Three of these per drill, 60,000 a year, carry the torque from a tiny pinion to the output spindle.

Each turns on a hardened 4 mm pin, 8.25 mm from the spindle's axis, with a bought oil-filled bronze bush between: 7 mm outside, 8 mm long, pressed into the gear. All teeth are module 0.5 at 20°. The pinion has 8, with a profile shift of +0.45 and a 3.2 mm root diameter, and is 7.5 mm long. The fixed ring has 58, shifted −0.45, with a 29.8 mm root diameter. Between the spindle's flange and the next fixed face there are 9 mm; the pinion starts 0.5 mm from the flange.

At stall the spindle sees 5 Nm, which puts 202 N on each pin. Running, the gear turns at about 4,500 rpm on its pin, in grease, either way.

Pinion and ring leave room for (58 − 8)/2 = 25 teeth, shifted −0.45 to mesh with both at the given distance. Half the pin's load comes from each mesh, so a tooth carries 101 N. Over 7.5 mm of face, with a form factor near 0.3, that bends it to about 90 MPa, and first one way and then the other. Case-hardened 16MnCr5 has ample reserve for that and resists wear. Teeth this fine are better hobbed from a turned blank than pressed.

The tips are topped at 12.95 mm, which leaves 0.17 mm to the roots of both pinion and ring. A width of 8.5 mm covers the whole pinion, holds the bush with 0.25 mm to spare at each end, and floats 0.5 mm in the space.

The 7 mm bore is ground for the bush's press fit. Between it and the tooth roots 1.9 mm of metal remains.

CAD program (CadQuery, mm):

```python
"""Planet."""

from math import acos, cos, degrees, pi, radians, sin, tan
import cadquery as cq

MODULE = 0.5
PLANET = 25
SHIFT = 0.45
BACKLASH = 0.04
PLANET_D = MODULE * (PLANET + 1.8 - 2 * SHIFT)
PLANET_W = 8.5
BUSH_D = 7


def polar(r, angle):
    return r * cos(radians(angle)), r * sin(radians(angle))


def gear(teeth, shift, root_d, tip_d, thinning):
    """Involute outline, 20 degrees, with a tooth on its first axis."""
    angle, involute = radians(20), lambda a: tan(a) - a
    base = MODULE * teeth / 2 * cos(angle)
    half = lambda r: degrees((pi / 2 + 2 * shift * tan(angle) - thinning / MODULE) / teeth + involute(angle) - involute(acos(min(base / r, 1))))
    root, tip = root_d / 2, tip_d / 2
    middle = base + (tip - base) * 0.45
    pitch = 360 / teeth

    outline = cq.Workplane("YZ").moveTo(*polar(root, -half(base)))
    for k in range(teeth):
        a = k * pitch
        outline = (
            outline
            .lineTo(*polar(base, a - half(base)))
            .threePointArc(polar(middle, a - half(middle)), polar(tip, a - half(tip)))
            .threePointArc(polar(tip, a), polar(tip, a + half(tip)))
            .threePointArc(polar(middle, a + half(middle)), polar(base, a + half(base)))
            .lineTo(*polar(root, a + half(base)))
            .threePointArc(polar(root, a + pitch / 2), polar(root, a + pitch - half(base)))
        )
    return outline.close()


result = (
    gear(PLANET, -SHIFT, MODULE * (PLANET - 2.5 - 2 * SHIFT), PLANET_D, BACKLASH)
    .moveTo(0, 0)
    .circle(BUSH_D / 2)
    .extrude(PLANET_W)
)
```
